Needed: 4,000 a year, two for each classroom trolley. The part separates jars from brushes in the open tray on top and helps to hold up the tray's floor.

Take the middle of its lower edge as datum, y along its length, z up.
- It fits between two walls whose inner faces are at y ±210. They are 128 mm high and have 8 mm dowel holes, 12 mm deep, at z 32 and 96. The dowels are 30 mm long.
- The floor below is 18 mm thick, with holes at y ±160 for 7 x 50 screws that come up from underneath.
- Load: 70 N hanging from those two screws.
- Children and adults reach over it; it gets wet paint on it and is wiped.

Everything that holds this panel enters through an edge, so the edge decides the board. With 18 mm MDF, a 7 mm screw has 5.5 mm of material on each side and an 8 mm dowel has 5 mm. It is sealed against wet paint.

The length is 420 mm, to fill the gap between the walls, and the height is 128 mm, level with them. Each end has two dowel holes 21 mm deep. The lower edge has two 5 mm pilots 35 mm deep, so the 32 mm of screw that comes through the floor doesn't reach the bottom. Screws and dowels cross at nearly the same height, but they stay more than 20 mm apart along the panel. Each screw carries 35 N, which is little for that depth of thread.

The two long top edges are rounded to 1.5 mm for the hands that reach over them. The rest stay square, since they butt against other panels.

CAD program (CadQuery, mm):

```python
"""Divider."""

import cadquery as cq

DEPTH = 460
HEIGHT = 950
BOARD = 18
CASTOR_HEIGHT = 100
BAY_HEIGHT = 684
EDGE_R = 1.5  # on the edges that a hand meets
SETBACK = 2  # of the inner panels behind the edges of the sides
DECK = CASTOR_HEIGHT + BOARD  # top of the base
CEILING = DECK + BAY_HEIGHT  # underside of the well floor
WELL_Z = CEILING + BOARD
WELL_DEPTH, WALL_HEIGHT = DEPTH - 2 * SETBACK, HEIGHT - SETBACK - WELL_Z
DIVIDER_LENGTH = WELL_DEPTH - 2 * BOARD
SCREW_YS = (-160, 160)
SCREW_LENGTH = 50
SCREW_PILOT = 5
DOWEL_D, DOWEL_LENGTH, DOWEL_IN_FACE = 8, 30, 11
DOWEL_ZS = (32, 96)
EDGE_BORE = DOWEL_LENGTH - DOWEL_IN_FACE + 2
DRILL_POINT = 0.3  # length of a 118 degree point, in diameters
PILOT_DEPTH = SCREW_LENGTH - BOARD + 3
BOTH = (-1, 1)


def drill(plane, points, d, depth):
    """Blind holes in an edge, which end in the drill's point."""
    bit = (
        cq.Workplane("XZ")
        .polyline([(0, 0), (d / 2, 0), (d / 2, depth), (0, depth + DRILL_POINT * d)])
        .close()
        .revolve(360, (0, 0, 0), (0, 1, 0))
        .val()
    )
    return (
        cq.Workplane(plane)
        .pushPoints(points)
        .eachpoint(lambda loc: bit.moved(loc), useLocalCoordinates=True)
    )


divider = (
    cq.Workplane("XY")
    .box(BOARD, DIVIDER_LENGTH, WALL_HEIGHT, centered=(True, True, False))
    .edges("|Y and >Z")
    .fillet(EDGE_R)
)
for e in BOTH:
    end = cq.Plane(origin=(0, e * DIVIDER_LENGTH / 2, 0), xDir=(0, 0, 1), normal=(0, -e, 0))
    divider = divider.cut(drill(end, [(z, 0) for z in DOWEL_ZS], DOWEL_D, EDGE_BORE))
divider = divider.cut(drill(cq.Plane.XY(), [(0, y) for y in SCREW_YS], SCREW_PILOT, PILOT_DEPTH))

result = divider
```
